Please design the pin that joins a small crank disc to its connecting rod, in the open tail drive of a robotic fish. It works under fresh water with no other lubricant.

Datum is the disc's outer face. The disc is brass, 5 mm thick, with a 4.0 mm hole set 6 mm off its axis; nothing may stand out at its back, where a washer runs. The acetal rod has a 4.1 mm eye. It is 6 mm thick, and its sheet may vary, so keep the space from 1.5 to 7.9 mm for it. A 0.8 mm washer lies outside the rod, and the rod must come off for service without pressing the pin out.

In service the rod pulls and pushes with 14 N at about 2 Hz. A hand on the tail can bring 145 N, across the pin at the rod's middle. Six a year.

145 N at the rod's middle, 4.7 mm from the disc, bends the pin with 680 N mm. A 4 mm pin then sees 680/6.3 = 108 MPa at the disc's face, against about 240 at yield. At 3 mm it would be 257 MPa and would bend. The 14 N of normal running gives only about 10 MPa.

A 6 mm collar, 1.5 thick, seats on the disc and holds the rod off its face. Behind it, a knurled end of 4.03 mm is pressed into the 4.0 hole. It is 4.5 long in a 5 mm disc, so it stays below the back.

The journal leaves 7.2 mm for rod, washer and play. A 3.2 mm groove then takes an E-clip, so the rod comes off without disturbing the press fit. The groove lies outside the load.

Stainless 303 turns well and, passivated, withstands fresh water. Knurl, collar and journal come from one chucking, so they run true.

CAD program (CadQuery, mm):

```python
"""Crank pin. A journal for the rod above z = 0, a collar, and a knurled end that is pressed in. The disc's outer face lies at z = -1.5."""

import cadquery as cq

PIN_PRESS = 0.03
PIN_TIP = 1
SHEET_PLAY = 0.4  # under a clip whose stack is of sheet as sold
E_CLIPS, CLIP_PLAY = {1.5: (1.2, 3, 0.3), 3: (2.3, 6, 0.6), 4: (3.2, 7, 0.6)}, 0.05  # DIN 6799 for a pin of that size: groove, outside, thickness
WASHER_T = 0.8
LEAD_IN = 0.3
CRANK_COLLAR = 1.5
ROD_T = 6
ROD_PIN_D = 4
ROD_COLLAR_D = 6
CRANK_SEAT_L = 4.5


def turned(*points):
    """A round piece from its half section (radius, z)."""
    return cq.Workplane("XZ").polyline(points).close().revolve(360, (0, 0, 0), (0, 1, 0))


def clipped_end(d, z):
    """The half section of a pin from z = 0 to its tip, with the groove of its E-clip at z."""
    groove, _, t = E_CLIPS[d]
    r, wall, tip = d / 2, z + t + CLIP_PLAY, z + t + PIN_TIP
    return [(r, 0), (r, z), (groove / 2, z), (groove / 2, wall), (r, wall), (r, tip - LEAD_IN), (r - LEAD_IN, tip), (0, tip)]


ROD_GRIP = ROD_T + WASHER_T + SHEET_PLAY

r, collar, end = (ROD_PIN_D + PIN_PRESS) / 2, ROD_COLLAR_D / 2, -CRANK_COLLAR - CRANK_SEAT_L
result = turned((0, end), (r - LEAD_IN, end), (r, end + LEAD_IN), (r, -CRANK_COLLAR), (collar, -CRANK_COLLAR), (collar, 0),
                *clipped_end(ROD_PIN_D, ROD_GRIP))
```
